Needed: the bottom guard for one end of a low transport robot, 80 a year. It shields a laser scanner, a camera and two lamps from sills and kicks.

Positions are (x from the centre line, d inward from the robot's end), in mm.
- The underside runs 25 mm above the floor. The laser sweeps at 50 mm, so stay below 45.
- A 3 mm steel rim, 19 high, will be welded round the edge: 702 wide outside, corner radius 80, ending at d = 300.
- Four posts with M6 threads end 28 mm above the floor: (-240, 178), (-208, 114), (178, 64), (260, 160).
- Scanner, 72 across, ending 28 above the floor: (272, 62). Camera, which needs a 50 mm view: (0, 118).
- Lamps, 26 across, with M4 screws 20 either side in x: (-257, 115), (305, 175).
- A 2 mm floor panel, 330 wide, laps on top from d = 272, with M4 screws at d = 284, x = -140, 0 and 140.
- Up to 45 mm above the floor, the wheels start at d = 320.

The guard will scrape sills, and a rim is welded to it, so I use 3 mm S355, laser-cut and bent. It is powder coated after the rim is on.

The outline is 696 mm wide with 77 mm corners, and so fits just inside the rim. At the back, the edge on each side of the floor panel is bent up to 19 mm, level with the rim. This stiffens the free edge and closes the end, 6 mm under the laser's plane. The lips start 170 mm from the centre line, which leaves the panel 5 mm on each side.

Openings follow what stands behind them: 80 mm for the scanner, which leaves 4 mm all round, 50 mm for the camera's view, and 28 mm for each lamp. Four 6.6 mm holes meet the posts. Three millimetres is little for an M4 thread, but self-clinching nuts don't work here: the lamps lie on top, so the nuts would stand 2 mm out of the underside, where sills catch them, and their centres would be 6 mm from the edge of the lamp's opening, where an M4 nut needs about 7. So the lamps' four holes are drilled 3.3 mm and tapped M4; four turns in steel are enough for a small lamp. Its flange is 3 mm thick, so M4 x 6 screws end flush with the underside. The threads are plugged while the guard is coated. The panel's screws pass through plain 4.5 mm holes.

The part in FreeCAD (millimetres):

```python
"""Guard plate. y runs from the robot's middle, so y = d - 750; z = 0 is the underside, 25 above the floor."""

import math
import FreeCAD as App
import Part
from FreeCAD import Vector

LENGTH = 1500
SHELL_W = 702
CORNER_R = 80
GUARD_H = 19
GUARD_T = 3
GUARD_Y = 450
POSTS = [(-240, -572), (-208, -636), (178, -686), (260, -590)]
BELLY_X = 165
BELLY_SCREWS = [[(x, y) for x in (-140, 0, 140) if x or y < -200] for y in (-178, -466)]
SCANNER_AT = (272, -688)
CAMERA_AT = (0, -632)
LAMPS_AT = [(-257, -635), (305, -575)]
LAMP_SCREWS = [(-20, 0), (20, 0)]
CLEARANCE = {3: 3.4, 4: 4.5, 5: 5.5, 6: 6.6, 8: 9, 10: 11}
LAMP_TAP_DRILL = 3.3  # tapped M4 right through; a nut would stand out of the underside


def around(centres, offsets):
    return [(cx + x, cy + y) for cx, cy in centres for x, y in offsets]


def mirrored(half):
    """A whole outline from its right half."""
    return [*half, *[(-px, py) for px, py in reversed(half)]]


def holes(points, d):
    """Round holes right through the plate."""
    return [Part.makeCylinder(d / 2, GUARD_T + 2, Vector(px, py, -1)) for px, py in points]


def flange(a, b, y, t, height, corner):
    """A bend up from the plate's edge at y, from x = a to b, and the flange above it."""
    def bend(r):
        s = r * math.sqrt(0.5)
        return Part.Arc(Vector(a, y, 2 * t - r), Vector(a, y + s, 2 * t - s), Vector(a, y + r, 2 * t)).toShape()

    sides = Part.makePolygon([
        Vector(a, y + 2 * t, 2 * t),
        Vector(a, y + 2 * t, height),
        Vector(a, y + t, height),
        Vector(a, y + t, 2 * t),
    ])
    foot = Part.makeLine(Vector(a, y, t), Vector(a, y, 0))
    profile = Part.Wire([bend(2 * t), *sides.Edges, bend(t), foot])
    body = Part.Face(profile).extrude(Vector(b - a, 0, 0))
    corners = [e for e in body.Edges if abs(e.CenterOfMass.z - height) < 0.01 and abs(e.Length - t) < 0.01]
    return body.makeFillet(corner, corners)


x, y, start = SHELL_W / 2 - GUARD_T, LENGTH / 2 - GUARD_T, -GUARD_Y - 2 * GUARD_T

outline = [Vector(px, py, 0) for px, py in mirrored([(x, -y), (x, start), (BELLY_X + 5, start), (BELLY_X + 5, start - 2)])]
plate = Part.Face(Part.makePolygon(outline + outline[:1])).extrude(Vector(0, 0, GUARD_T))
corners = [e for e in plate.Edges if abs(e.CenterOfMass.y + y) < 0.01 and abs(e.Length - GUARD_T) < 0.01]
plate = plate.makeFillet(CORNER_R - GUARD_T, corners)

flanges = [flange(a, b, start, GUARD_T, GUARD_H, 1) for a, b in ((-x, -BELLY_X - 5), (BELLY_X + 5, x))]
plate = plate.multiFuse(flanges).removeSplitter()

result = plate.cut([
    *holes([SCANNER_AT], 80),
    *holes([CAMERA_AT], 50),
    *holes(LAMPS_AT, 28),
    *holes(POSTS, CLEARANCE[6]),
    *holes(BELLY_SCREWS[1], CLEARANCE[4]),
    *holes(around(LAMPS_AT, LAMP_SCREWS), LAMP_TAP_DRILL),
])
Part.show(result)
```
